In the tail of a belt axis, one part must guide the sliding idler fork and also stop the carriage. It stands in a 70 mm wide trough on two pads, 14 mm wide at ±23.5 from the centre line. Measured from the closed end of the trough, the pads have M5 threads at 34.5 and 57 mm and 4 mm dowels, 5 mm high, at 10 mm on the left and 90 on the right, seen from that end. The fork is 59 mm wide, slides 20 mm above the pads and is locked by M5 screws at 24.5 and 44.5 mm, ±23.5. Its idler, 43 mm across and 32 long, turns about an axis 89.5 mm from the end and 31 mm above the pads. Two 15 mm bumpers at ±24.5, 10.5 mm above the pads, must be met 101 mm from the end, with 7.1 kN in all. Yearly need: 600.

The idler reaches down to 9.5 mm above the pads, below the fork's sliding face, so the seat has to open around it. Two horns, 41 mm long and 34.3 mm apart, pass on either side, and their front faces meet the bumpers.

It is milled from 6061-T6, 100 mm long and 64 wide. Lips 2 mm high leave a channel of 59.06 mm, so the fork slides with 0.06 mm of play. Outline, channel and dowel holes are cut in one setting, which keeps the channel true to the dowels.

Four M5 screws hold it down, sunk 9 mm so that the fork slides over their heads. Four M5 threads, 14 mm deep, take the fork's lock screws.

In a stop the screws' friction holds about 3 kN. Even if the two dowels took all 7.1 kN, their shear would be 3,550 / 12.6 = 282 MPa, which hardened pins bear.

The model, in CadQuery:

```python
"""Fork seat.

x runs from the horns' front faces, 101 mm from the trough's closed end, toward that end; y from the centre line; z up from the pads.
FORK_SEAT_X, IDLER_X, FLOATING_X, TAIL_SCREW_XS and SEAT_DOWEL_XS are measured from the base's other end, 700 mm from the closed one,
FORK_SCREW_XS from the idler's axis, and FLOOR_Z and BELT_Z from the base's underside.
"""

import cadquery as cq

PITCH = {3: 0.5, 4: 0.7, 5: 0.8, 6: 1, 8: 1.25}
CLEAR = {3: 3.4, 4: 4.5, 5: 5.5, 6: 6.6}
SINK_D = 9.5
DOWEL_SLIP = 4.07
FLOOR_Z = 19
WEB_Y = 23.5
BELT_Z = 50
IDLER_X = 610.5
FORK_W = 59
FORK_H = 22
FORK_GAP = 34.3
FORK_SCREW_XS = (45, 65)
FORK_SCREW_DEEP = 14
FORK_SEAT_X, FORK_SEAT_L, FORK_SEAT_W, FORK_SEAT_SINK = 599, 100, 64, 9
HORN_L, HORN_R = 41, 8.5
GUIDE_W, GUIDE_H = FORK_W + 0.06, 2
SEAT_DOWEL_XS = (690, 610)
FORK_SEAT_H = BELT_Z - FORK_H / 2 - FLOOR_Z
FLOATING_X = 633
FLOATING_L = 20
TAIL_SCREW_XS = (FLOATING_X + FLOATING_L / 2, 665.5)
SIDES = (-1, 1)
SEAT_DOWELS = [(x, s * WEB_Y) for x, s in zip(SEAT_DOWEL_XS, SIDES)]
FORK_SCREWS = [(x, s * WEB_Y) for x in FORK_SCREW_XS for s in SIDES]
SEAT_HOLD_DOWNS = [(x - FORK_SEAT_X, s * WEB_Y) for x in TAIL_SCREW_XS for s in SIDES]
SEAT_THREADS = [(IDLER_X + x - FORK_SEAT_X, y) for x, y in FORK_SCREWS]


def tapped(d, depth, pitch=None):
    """The steps of a blind tapped hole: the thread, and the core hole under it."""
    pitch = pitch or PITCH[d]
    return (d, depth), (round(d - pitch, 2), round(depth + 2.5 * pitch, 1))


pad = cq.Workplane("XY", origin=(0, 0, FORK_SEAT_H))
(thread_d, thread_deep), (core_d, core_deep) = tapped(5, FORK_SCREW_DEEP)

# the gap between the horns
gap = (
    cq.Workplane("XY")
    .box(HORN_L, FORK_GAP, FORK_SEAT_H + GUIDE_H, centered=(False, True, False))
    .edges("|Z and >X")
    .fillet(HORN_R)
)

# the channel that guides the fork
guide = pad.box(FORK_SEAT_L, GUIDE_W, GUIDE_H, centered=(False, True, False))

seat = (
    cq.Workplane("XY")
    .box(FORK_SEAT_L, FORK_SEAT_W, FORK_SEAT_H + GUIDE_H, centered=(False, True, False))
    .cut(gap)
    .cut(guide)
)

# hold-down screws and fork screws, from the top
seat = (
    seat.copyWorkplane(pad)
    .pushPoints(SEAT_HOLD_DOWNS)
    .cboreHole(CLEAR[5], SINK_D, FORK_SEAT_SINK)
    .copyWorkplane(pad)
    .pushPoints(SEAT_THREADS)
    .cboreHole(core_d, thread_d, thread_deep, depth=core_deep)
)

# dowel holes with a 0.3 lead-in, from below, where the workplane's y is reversed
seat = (
    seat.faces("<Z")
    .workplane(origin=(0, 0, 0))
    .pushPoints([(x - FORK_SEAT_X, -y) for x, y in SEAT_DOWELS])
    .cskHole(DOWEL_SLIP, DOWEL_SLIP + 2 * 0.3, 90)
)

result = seat
```
